- A lidar looks out through a slot round the front of a robot's base. This part closes the space behind it, so that nobody sees the works inside.
- Datum: the top of the lidar's deck; y runs rearward from the drive axle.
- The slot is open from 21 to 43 mm above the deck, and ends at y = −75 on both sides.
- The next deck's underside is at 47 mm.
- The side covers' inner faces are 198 to 200 mm from the middle.
- Cable grommets on the deck reach back to y = −73; brake cables rise at y = −36.
- The deck has M4 threads at x = ±120, y = −56.
- No load but its own weight and the robot's shaking. 150 a year.

It is a screen with almost no load, so one strip of 2 mm steel, laser cut and bent once, will do. Black powder coat keeps it from showing in the slot.

The wall's front face stands at y = −70: behind the slot's ends and 3 mm clear of the grommets. It is 46 mm high, which covers the whole slot and leaves 1 mm under the upper deck, so the decks never clamp it. At 392 mm wide it stops 2 to 4 mm short of each cover; these can come off without scraping it.

The foot turns rearward, away from the lidar, and is 22 mm deep. That holds the two 4.5 mm screw holes and ends well before the brake cables. The bend's inner radius equals the sheet's thickness.

The part in CadQuery (millimetres):

```python
"""Slot baffle. The black wall that closes the lidar's slot at the back.

y = 0 on the wall's front face, which stands 70 ahead of the drive axle; z = 0 on top of the lidar's deck.
"""

import cadquery as cq

CLEAR = {2.2: 2.5, 3: 3.4, 4: 4.5, 5: 5.5, 6: 6.6}  # clearance holes
SIDES = (1, -1)
PLATE = 6
LIGHT_SHEET = 2
LIDAR_DECK, UPPER_DECK = 196, 249  # their top faces
BAFFLE_Y, BAFFLE_W, BAFFLE_X = -70, 392, 120


def both(fix):
    """The left and the right point of a fixing (x, y, z)."""
    return [(side * fix[0], *fix[1:]) for side in SIDES]


BAFFLE_SCREWS = both((BAFFLE_X, BAFFLE_Y + 14))

t = LIGHT_SHEET
depth = 22
height = UPPER_DECK - PLATE - LIDAR_DECK - 1

result = (
    cq.Workplane("YZ")
    .moveTo(depth, 0)
    .lineTo(2 * t, 0)
    .tangentArcPoint((0, 2 * t), relative=False)
    .lineTo(0, height)
    .lineTo(t, height)
    .lineTo(t, 2 * t)
    .tangentArcPoint((2 * t, t), relative=False)
    .lineTo(depth, t)
    .close()
    .extrude(BAFFLE_W / 2, both=True)
    .copyWorkplane(cq.Workplane("XY", origin=(0, 0, t)))
    .pushPoints([(x, y - BAFFLE_Y) for x, y in BAFFLE_SCREWS])
    .hole(CLEAR[4])
)
```
